A pool cleaner needs a guard that glances off walls and steps, carries a float and a hanging weight that right the machine, and bears its dry weight, 15 N, anywhere on its edge. It turns on a 50 mm journal, 18 mm long, between a shoulder and a cap's brim, and must stop 30° either way on a fixed key, 16 mm wide and 2.6 thick, at 35 mm radius on the float's side, rising 9 mm above the shoulder; from the journal's axis, the float (72 mm across, 58 wide, on a 3 mm spindle) sits 171 mm to one side, and the weight's 3 mm pin 163 mm to the other, in a fork 6.6 mm wide. The machine jerks ten times a second in chlorinated water and sun, and 20,000 are built a year.

The guard should give when it hits, so it is one springy loop of PP, injection moulded flat. The loop is a teardrop, 261 mm wide, narrow at the float and round at the weight. Three spokes join it to the hub.

Its rods are oval. The rim is 8.6 mm deep, the way it bends, and 5.5 thick, so that it cools without voids. The long spoke deepens to 12.5 mm at the hub, where 15 N at the loop's end gives 15 x 133 / 83 = 24 MPa. PP yields at about 33, so the margin is thin, and loads between the spokes need a test.

The hub is a hollow ring, 92 mm across, with 0.35 mm of radial play on the journal. Two stops inside meet the key at 30°. Ten ribs fill the rest, so it seats one way only. The loop's open tips end in eyes 60 mm apart, and the spindle ties them together.

The part in CadQuery (millimetres):

```python
"""Deflector. Glances off walls and steps. Its origin lies on the journal's axis, 9 mm above the shoulder, in the loop's plane."""

import cadquery as cq

WALL, PLAY, DRAFT = 3, 0.25, 1
SHOULDER_Z = 50
JOURNAL_R = 25
JOURNAL_Z = 68
LOOP_Z, LOOP_TILT = 59, 4
RIM_H, RIM_W, SPOKE_ROOT_H, SPOKE_TIP_W = 8.6, 5.5, 12.5, 4.2  # oval rods, deep the way they bend and thin the other way, so that they cool without voids
CHORD_H, CHORD_W, BRACE_H, BRACE_W = 7, 3.6, 4.8, 6.2
LOOP_LINE = [(-179, 0), (-175, 34), (-163, 68), (-142, 100), (-113, 122), (-80, 128), (-44, 122), (3, 102), (43, 77), (92, 51), (126, 39), (171, 34)]
SIDE_SPOKE, CHORD_END, CHORD_X, BRACE_END, BRACE_X = 8, 4, -92, 10, 114  # the ends are points of LOOP_LINE
HUB_R, HUB_ROUND, HUB_LUG_R, HUB_LUG_W = 46, 5, 54, 16
ROLL = 30
KEY_W = 16
HUB_RIBS, HUB_RIB_PITCH, HUB_RIB_T = 10, 25, 1.6  # leave the key no room but between its stops
EYE_D, EYE_W, LUG_X, LUG_Z = 9, 8, -163, 11
PIN_D = 3
SPINDLE_GRIP = 0.08
FORK_GAP = 6.6
FLOAT_X, TIP_Y = LOOP_LINE[-1]


def spun(body, angle):
    """A body turned about z."""
    return body.rotate((0, 0, 0), (0, 0, 1), angle)


def tilted(body):
    """A body moved from the level onto the loop's plane."""
    return body.rotate((0, 0, 0), (0, 1, 0), LOOP_TILT)


def turned(points):
    """A solid of revolution about z, from its half section (radius, height)."""
    return cq.Workplane("XZ").polyline(points).close().revolve(360, (0, 0, 0), (0, 1, 0))


def block(*rows):
    """A drafted block through rectangles (z, x0, x1, y0, y1)."""
    wires = [cq.Wire.makePolygon([cq.Vector(x0, y0, z), cq.Vector(x1, y0, z), cq.Vector(x1, y1, z), cq.Vector(x0, y1, z)], close=True) for z, x0, x1, y0, y1 in rows]
    return cq.Workplane(obj=cq.Solid.makeLoft(wires, True))


def oval(at, way, height, width):
    return cq.Wire.makeEllipse(height / 2, width / 2, at, way, cq.Vector(0, 0, 1))


def rod(path, height, width):
    """An oval rod along a path in the loop's plane."""
    section = oval(path.positionAt(0), path.tangentAt(0), height, width)
    return tilted(cq.Workplane(obj=cq.Solid.sweep(section, [], path)))


def across(x, z, d, y0, y1):
    """A cylinder along y, placed on the loop's plane."""
    plane = cq.Plane(origin=(x, y0, z), xDir=(0, 0, 1), normal=(0, 1, 0))
    return tilted(cq.Workplane(plane).circle(d / 2).extrude(y1 - y0))


def both(k):
    return [(LOOP_LINE[k][0], side * LOOP_LINE[k][1]) for side in (-1, 1)]


bore_r, low, top = JOURNAL_R + 0.35, SHOULDER_Z - LOOP_Z, JOURNAL_Z - 0.5 - LOOP_Z
lug_x = HUB_LUG_R - HUB_LUG_W / 2

hub = spun(turned([(0, low), (HUB_R - 0.2, low), (HUB_R, 0), (HUB_R - 0.2, top), (0, top)]), 90)
hub = hub.edges(">Z").fillet(HUB_ROUND)
hub_lug = turned([(0, low), (HUB_LUG_W / 2 - 0.2, low), (HUB_LUG_W / 2, 0), (HUB_LUG_W / 2 - 0.2, top - 3), (HUB_LUG_W / 2 - 3, top - 0.5), (0, top - 0.5)])
hub_lug = spun(hub_lug, 180).translate((lug_x, 0, 0))

hollow = turned([(HUB_R - WALL, low), (HUB_R - WALL - 0.3, top - WALL - 2), (HUB_R - WALL - 2.3, top - WALL), (bore_r + WALL, top - WALL), (bore_r + WALL - 0.3, low)])
hollow = hollow.union(turned([(0, low), (bore_r + 0.6, low), (bore_r + 0.1, low + 0.5), (bore_r - 0.1, top), (0, top)]))
lug_hollow = turned([(0, low), (HUB_LUG_W / 2 - WALL, low), (HUB_LUG_W / 2 - WALL - 0.3, top - WALL - 0.5), (0, top - WALL - 0.5)])
lug_hollow = lug_hollow.translate((lug_x, 0, 0))

for angle in (0, 180):
    hub = hub.union(spun(hub_lug, angle))
    hollow = hollow.union(spun(lug_hollow, angle))

rim_line = [cq.Vector(x, -y, 0) for x, y in LOOP_LINE[:0:-1]] + [cq.Vector(x, y, 0) for x, y in LOOP_LINE]
deflector = hub.union(rod(cq.Edge.makeSpline(rim_line), RIM_H, RIM_W))
for end in (LOOP_LINE[0], *both(SIDE_SPOKE)):
    tip = cq.Vector(*end)
    way = tip.normalized()
    spoke = cq.Solid.makeLoft([oval(way * (HUB_R - WALL), way, SPOKE_ROOT_H, RIM_W), oval(tip, way, RIM_H - 0.4, SPOKE_TIP_W)], True)
    deflector = deflector.union(tilted(cq.Workplane(obj=spoke)))
for k, x, *section in ((CHORD_END, CHORD_X, CHORD_H, CHORD_W), (BRACE_END, BRACE_X, BRACE_H, BRACE_W)):
    start, end = both(k)
    arc = cq.Edge.makeThreePointArc(cq.Vector(*start), cq.Vector(x, 0), cq.Vector(*end))
    deflector = deflector.union(rod(arc, *section))
for _, y in both(-1):
    deflector = deflector.union(across(FLOAT_X, 0, EYE_D, y - EYE_W / 2, y + EYE_W / 2))

# the counterweight's lug
foot = EYE_D / 2 + 2
neck = foot - 2.05
lug = (
    cq.Sketch()
    .circle(EYE_D / 2)
    .polygon([(-foot, -LUG_Z), (foot, -LUG_Z), (neck, 0), (-neck, 0), (-foot, -LUG_Z)])
    .clean()
)
deflector = deflector.union(
    tilted(
        cq.Workplane("XZ", origin=(LUG_X, 0, LUG_Z))
        .placeSketch(lug)
        .extrude(FORK_GAP / 2 - 2 * PLAY, both=True, taper=DRAFT)
    )
)

deflector = deflector.cut(hollow)

# stops that meet the fixed key
stop = block(*[(z, bore_r - 0.4, HUB_R - WALL, KEY_W / 2 + 0.2 - d, KEY_W / 2 + WALL + d) for z, d in ((low, 0), (top - 1, 0.25))])
deflector = deflector.union(spun(stop, ROLL)).union(spun(stop.mirror("XZ"), -ROLL))

rib = block(*[(z, bore_r + 1, HUB_R - 1, -HUB_RIB_T / 2 - d, HUB_RIB_T / 2 + d) for z, d in ((low, -0.15), (top - WALL + 0.5, 0))])
for k in range(HUB_RIBS):
    deflector = deflector.union(spun(rib, 180 + (k - (HUB_RIBS - 1) / 2) * HUB_RIB_PITCH))

eyes = [across(FLOAT_X, 0, PIN_D - SPINDLE_GRIP, -2 * TIP_Y, 0), across(FLOAT_X, 0, PIN_D + PLAY, 0, 2 * TIP_Y)]
for pin in (*eyes, across(LUG_X, LUG_Z, PIN_D + PLAY, -EYE_W, EYE_W)):
    deflector = deflector.cut(pin)

result = deflector
```
